A mains-powered pump controller needs a removable lid that closes its top and both sides to IP20, so that cooling air passes only from front to rear. With x from the back of the front panel, y from the centreline and depth from the seat, it rests on flanges at x = 0 to 15 and 391.8 to 406.8 mm and on a side tab, with M3 threads at (8, ±56.5), (397, -39), (399.5, 57) and (283, 91); the walls' outer faces are at y = ±103.5, their openings 10 to 115.6 mm deep, and the rear panel's outer face, at x = 406.8, carries a switch plate from y = -101 to -63.5, starting 2.8 mm deep, and fan screw heads starting 4.5 mm deep. It bears only its own weight, is wiped with alcohol, so no screw head may project, and needs an earth bond of 0.1 ohm or less; 1,000 are made a year.

The lid has to close three sides, earth itself through its screws and leave nothing proud. I laser-cut it from 1.2 mm DC01 steel and bend it, which needs no die of its own at 1,000 a year. Nickel plating keeps the screwed laps conductive, where paint would insulate them.

The sides stand 207.6 mm apart inside, 0.3 mm clear of each wall, and reach 115.8 mm below the seat, so they just cover the openings in the walls. There are no vents, since air must not leave the front-to-rear path.

At the rear, a top lip and one side lip lap the panel and meet at a mitre. The top lip ends 3.8 mm below the seat, about 0.7 mm above the fan screws. It stops at y = -33, short of the switch plate, which also leaves no room for a lip on the other side.

The five countersinks narrow from 6.3 to 4.8 mm within 0.75 mm of depth. Undercut M3 heads therefore sit flush in the thin sheet.

The part in FreeCAD (millimetres):

```python
"""Cover: x and y as in the brief, z upward from the outer top face, which lies 1.2 mm above the seat."""

import FreeCAD as App
import Part
from FreeCAD import Vector
import math

L = 408
W = 210
T, R = 1.2, 1.2  # sheet, inside bend radius
BEND = R + T
REAR_X = L - T
SKIRT, LIP, LIP_FROM, MITRE = 117, 5, -33, 0.3  # cover: sides, rear lips, start of the top lip, gap between lips
TONGUE_W, TONGUE_L = 196, 2
CSK = (6.3, 4.8)  # countersink and hole for an undercut M3 head
FRONT_SCREWS = [(8, -56.5), (8, 56.5)]
REAR_TOP_SCREWS = [(397, -39), (399.5, 57)]
RAIL_SCREW = (283, 91)


def rounded(points, radius):
    """Edges of an open line with its right-angled corners rounded."""
    edges = []
    start = points[0]
    for before, p, after in zip(points, points[1:], points[2:]):
        a = (before - p).normalize()
        b = (after - p).normalize()
        middle = p + (a + b) * (radius * (1 - math.sqrt(0.5)))
        edges.append(Part.LineSegment(start, p + a * radius).toShape())
        edges.append(Part.Arc(p + a * radius, middle, p + b * radius).toShape())
        start = p + b * radius
    edges.append(Part.LineSegment(start, points[-1]).toShape())
    return edges


def folded(outer, inner, sweep):
    """Bent sheet between its outer and inner lines, extruded along sweep."""
    edges = rounded(outer, BEND)
    edges.append(Part.LineSegment(outer[-1], inner[-1]).toShape())
    edges += rounded(inner[::-1], R)
    edges.append(Part.LineSegment(inner[0], outer[0]).toShape())
    return Part.Face(Part.Wire(edges)).extrude(sweep)


def countersinks(places, size=CSK):
    sink = (size[0] - size[1]) / 2  # 90 degree head
    tools = []
    for x, y in places:
        hole = Part.makeCylinder(size[1] / 2, T - sink, Vector(x, y, -T))
        head = Part.makeCone(size[1] / 2, size[0] / 2, sink, Vector(x, y, -sink))
        tools.append(hole.fuse(head))
    return tools


def rear_cut(points):
    """Cutter through the rear lips, from (y, z) points."""
    corners = [Vector(REAR_X, y, z) for y, z in points]
    return Part.Face(Part.makePolygon(corners + corners[:1])).extrude(Vector(T, 0, 0))


side, corner, leg = W / 2 - T, W / 2 - BEND, LIP - BEND

cover = folded(
    [Vector(TONGUE_L, y, z) for y, z in [(-W / 2, -SKIRT), (-W / 2, 0), (W / 2, 0), (W / 2, -SKIRT)]],
    [Vector(TONGUE_L, y, z) for y, z in [(-side, -SKIRT), (-side, -T), (side, -T), (side, -SKIRT)]],
    Vector(L - BEND - TONGUE_L, 0, 0),
)
tongue = Part.makeBox(TONGUE_L, TONGUE_W, T, Vector(0, -TONGUE_W / 2, -T))
top_lip = folded(
    [Vector(x, corner - MITRE, z) for x, z in [(L - LIP, 0), (L, 0), (L, -LIP)]],
    [Vector(x, corner - MITRE, z) for x, z in [(L - LIP, -T), (REAR_X, -T), (REAR_X, -LIP)]],
    Vector(0, LIP_FROM - (corner - MITRE), 0),
)
side_lip = folded(
    [Vector(x, y, -SKIRT) for x, y in [(L - LIP, W / 2), (L, W / 2), (L, W / 2 - LIP)]],
    [Vector(x, y, -SKIRT) for x, y in [(L - LIP, side), (REAR_X, side), (REAR_X, W / 2 - LIP)]],
    Vector(0, 0, SKIRT - BEND - MITRE),
)
cover = cover.multiFuse([tongue, top_lip, side_lip]).removeSplitter()

cover = cover.cut([
    rear_cut([(corner - MITRE - leg, -LIP), (corner - leg, -LIP - MITRE), (corner, -BEND - MITRE), (corner - MITRE, -BEND)]),
    rear_cut([(LIP_FROM, -BEND), (LIP_FROM, -LIP), (LIP_FROM + leg, -LIP)]),
])
cover = cover.cut(countersinks(FRONT_SCREWS + REAR_TOP_SCREWS + [RAIL_SCREW]))

result = cover.removeSplitter()
Part.show(result)
```
